When a burette is purged, this check valve lets liquid and bubbles out of the stopcock and back to the bottle; it holds a seat 8 mm across and 2.5 mm thick, a 5 mm ball, and a spring 3.9 x 9.3 mm free, 0.17 N/mm, preloaded by 1 mm. Distances count from the floor of its port: a sealing ring 7 x 2 lies there, squeezed to 1.55 mm; a 2.5 mm return passage leaves downward at 5 mm; the M12 x 1 thread runs from 7 to 14.8 mm; a 14.4 mm gland with an O-ring 12 x 1.5 follows, up to the port's face at 18 mm. It must locate a hood by its 20 mm bore, at 20 to 24 mm, and be undone with an 11 mm socket before steaming at 121 °C. Ethanol, dilute acid and alkali reach it at 2.5 bar; 3,000 a year.

ETFE bears the reagents and the steam, and can be moulded with its thread. Only the seat's socket is bored afterwards, because the seat is a press fit.

Liquid enters through the seat at the nose and lifts the ball by up to 1.4 mm. Two flutes beside the ball lead it to a 2.2 mm cross hole, which opens into a groove all round the body. The return passage therefore meets the groove at whatever angle the thread comes tight. The O-ring behind the thread keeps the liquid from leaking outward.

The spring's pocket ends 14 mm from the nose, which gives the 1 mm of preload. That is 0.17 N on the ball's 9.8 mm² contact circle, or 0.17 bar to open.

The flange seats on the port's face, so the sealing ring is always squeezed by the same amount. It is 19.7 mm across and 3.8 mm thick at its rim, and reaches 1.8 mm into the hood's bore. The hexagon behind it is hollow, to keep the walls even.

CAD program (CadQuery, mm):

```python
"""Return valve. Z counts outward from its nose, which lies 1.55 mm from the port's floor; PORT_FLOOR, PORT_END and PORT_THREAD count from the stopcock's axis, 8 mm behind that floor."""

import cadquery as cq

DRAFT = 0.8
PORT_FLOOR, PORT_END, PORT_THREAD, VALVE_M, VALVE_PITCH = 8, 26, 15, 12, 1
NOSE_D, SEAL_T = 10.6, 1.55  # O-ring 7 x 2 under the nose, as squeezed when the flange seats on the port's face
VALVE_HEX = 11
OUTLET_FLANGE_T = 4  # the flange reaches into the hood's bore and locates it
SEAT_D = 8
SEAT_H = 2.5
BALL_GUIDE = 5.4
BALL_STOP = 6.5
SPRING_POCKET = 4.3
SPRING_SEAT = 14
FLUTE_END = 16
FLUTE = (7.4, 2.4)
NOSE = PORT_FLOOR + SEAL_T
SHANK = PORT_THREAD - NOSE + 1.5 * VALVE_PITCH  # where the thread begins, from the nose
OUTLET_FLANGE = PORT_END - NOSE
RETURN_L = 24.5
BOSS_BORE = 20


def turned(*points):
    """A solid turned about Z from a closed outline through (radius, height)."""
    return cq.Workplane("XZ").polyline(points).close().revolve(360, (0, 0), (0, 1))


def ball_cage():
    """The valve's room: seat, ball guide, spring pocket, and two flutes that lead the liquid past the ball."""
    cage = turned((0, 0), (SEAT_D / 2, 0), (SEAT_D / 2, SEAT_H), (BALL_GUIDE / 2, SEAT_H), (BALL_GUIDE / 2, BALL_STOP), (SPRING_POCKET / 2, BALL_STOP),
                  (SPRING_POCKET / 2, SPRING_SEAT), (0, SPRING_SEAT))
    flutes = cq.Workplane("XY").slot2D(*FLUTE).extrude(FLUTE_END, taper=DRAFT)
    return cage.union(flutes)


def hexagon(start, end):
    return (
        cq.Workplane("XY", origin=(0, 0, start))
        .polygon(6, VALVE_HEX - 0.1, circumscribed=True)
        .extrude(end - start)
    )


r = BOSS_BORE / 2 - 0.15
valve = turned((0, 0), (NOSE_D / 2, 0), (NOSE_D / 2, SEAT_H + 0.6), (4.5, SEAT_H + 1), (4.5, SHANK - 0.7), (VALVE_M / 2, SHANK), (VALVE_M / 2, OUTLET_FLANGE),
               (r, OUTLET_FLANGE), (r, OUTLET_FLANGE + OUTLET_FLANGE_T - 0.2), (0, OUTLET_FLANGE + OUTLET_FLANGE_T))
valve = valve.union(hexagon(OUTLET_FLANGE + 1, RETURN_L))

socket_floor = FLUTE_END + 2.5
socket = cq.Workplane("XY", origin=(0, 0, socket_floor)).circle(3).extrude(RETURN_L - socket_floor, taper=-DRAFT)
valve = valve.cut(ball_cage()).cut(socket)

cross_hole = cq.Workplane("YZ", origin=(0, 0, SEAT_H + 2.3)).circle(1.1).extrude(VALVE_M, both=True)
valve = valve.cut(cross_hole)  # out to the groove over the return passage

result = valve
```
